This part closes the mouth of a single-acting hydraulic cylinder on an indoor lift table, guides its chromed 34.85 mm rod and stops the piston at full stroke. From the mouth inward, the 82 mm barrel has an M75 x 2 thread for 16 mm, a 4 mm relief and then the 70 mm bore; the piston may stop at most 45 mm inside the mouth, the rod's eye comes within 21 mm outside it, and a bought wiper of 35 x 45 x 7 mm has to be held. Oil acts only behind the piston, so air must pass in and out on the rod side, and the piston can press on this part with 75 kN in use and 115 kN in the proof test; 400 a year.

No oil reaches this end, so the part needs a guide and a wiper but no pressure seal. Cast iron runs well against a chromed rod, so the guide is bored straight into it at 35 mm, with no separate bush. It is 41 mm long, to keep the rod straight.

The thread engages over 12 mm. Its shear area is about π x 73.7 x 12 / 2 = 1390 mm², so the proof load gives 83 MPa. A plain nose fits the 70 mm bore and centres the gland. It ends 40 mm inside the mouth, where the piston meets it.

An 8 mm rim of the barrel's diameter seats on the mouth and holds the wiper in a 7 mm recess. It leaves 13 mm to the rod's eye. A 4.2 mm hole through the body lets air pass and is tapped M5 for a breather. Two 6 mm holes take a pin spanner.

Nose, thread and guide are turned in one chucking, so that they share an axis. The gland is then phosphated.

The model, in FreeCAD:

```python
"""Gland."""

import FreeCAD as App
import Part
from FreeCAD import Vector

EDGE = 1
BORE, BARREL_D, ROD_D, SLIDE_PLAY = 70, 82, 35, 0.15
GLAND_L, GLAND_RIM, GLAND_THREAD, THREAD_L, THREAD_PITCH, RELIEF = 40, 8, 75, 16, 2, 4  # M75 x 2
WIPER_D, WIPER_L, SPANNER_D = 45, 7, 6
VENT_D, VENT_R, BREATHER_L = 4.2, 29, 6  # tapped M5
THREAD_ROOT = GLAND_THREAD - 1.5 * THREAD_PITCH


def turned(*profile):
    """A piece turned about z from (diameter, z) corners."""
    points = [Vector(d / 2, 0, z) for d, z in profile]
    face = Part.Face(Part.makePolygon(points + points[:1]))
    return face.revolve(Vector(0, 0, 0), Vector(0, 0, 1), 360)


nose = BORE - SLIDE_PLAY
gland = turned((ROD_D, -GLAND_L), (nose - 2 * EDGE, -GLAND_L), (nose, EDGE - GLAND_L), (nose, -THREAD_L), (THREAD_ROOT, -THREAD_L),
               (GLAND_THREAD, (GLAND_THREAD - THREAD_ROOT) / 2 - THREAD_L), (GLAND_THREAD, -RELIEF), (THREAD_ROOT, -RELIEF), (THREAD_ROOT, 0),
               (BARREL_D, 0), (BARREL_D, GLAND_RIM - EDGE), (BARREL_D - 2 * EDGE, GLAND_RIM), (ROD_D, GLAND_RIM))
for x, y, diameter, depth in (
    (0, 0, WIPER_D, WIPER_L),
    (-VENT_R, 0, VENT_D, GLAND_RIM + GLAND_L),
    (-VENT_R, 0, 5, BREATHER_L + 2),
    (0, -VENT_R, SPANNER_D, GLAND_RIM),
    (0, VENT_R, SPANNER_D, GLAND_RIM),
):
    gland = gland.cut(Part.makeCylinder(diameter / 2, depth, Vector(x, y, GLAND_RIM - depth)))

result = gland
Part.show(result)
```
